Air pressure inside an actuator pushes its pinion downwards, because the lower journal (56 mm) is larger than the upper (35 mm). At 8 bar that makes 1.2 kN. A circlip and a steel washer on the upper end hold the pinion up, and we need the bearing between that washer and the aluminium housing.

The housing's flat top is the datum. Its shaft hole has a 36.1 mm mouth, and the shaft through it is 34.8 mm. The washer is 50 mm across and its underside lies 1.5 mm above the housing. Four M5 holes for a switch box lie 42.7 mm from the shaft's axis and must stay free.

The shaft makes a quarter turn in about 3 seconds, some 40 cycles a day for eight years. The place is outdoors, hosed down, and between -15 and 70 °C, so grease won't last. 800 pieces a year.

Steel turning on aluminium would wear into it, and hose water would wash out any grease. A plastic disc keeps the two apart and runs dry. Acetal suits this: it slides well on steel, takes up little water and holds its thickness under load.

The load is mild. The washer presses on a ring from the hole's 36.1 mm mouth out to 50 mm: 1,200 / (π × (25² − 18.05²)) = 1.3 MPa.

The thickness is 1.5 mm, to fill the gap under the washer. The 36 mm bore clears the shaft by 0.6 mm all round, so the disc carries thrust only and leaves side load to the pinion's bushes. The outside is 64 mm, which supports the whole washer and ends well short of the switch box's screws.

A flat ring of this thickness needs no mould or turning. It is laser cut from stock sheet.

CAD program (FreeCAD, mm):

```python
"""Thrust disc."""

import FreeCAD as App
import Part
from FreeCAD import Vector

DISC_BORE = 18
DISC_R = 32
DISC_T = 1.5

inner = DISC_BORE
outer = DISC_R
height = DISC_T

result = Part.makeCylinder(outer, height).cut(Part.makeCylinder(inner, height))
Part.show(result)
```
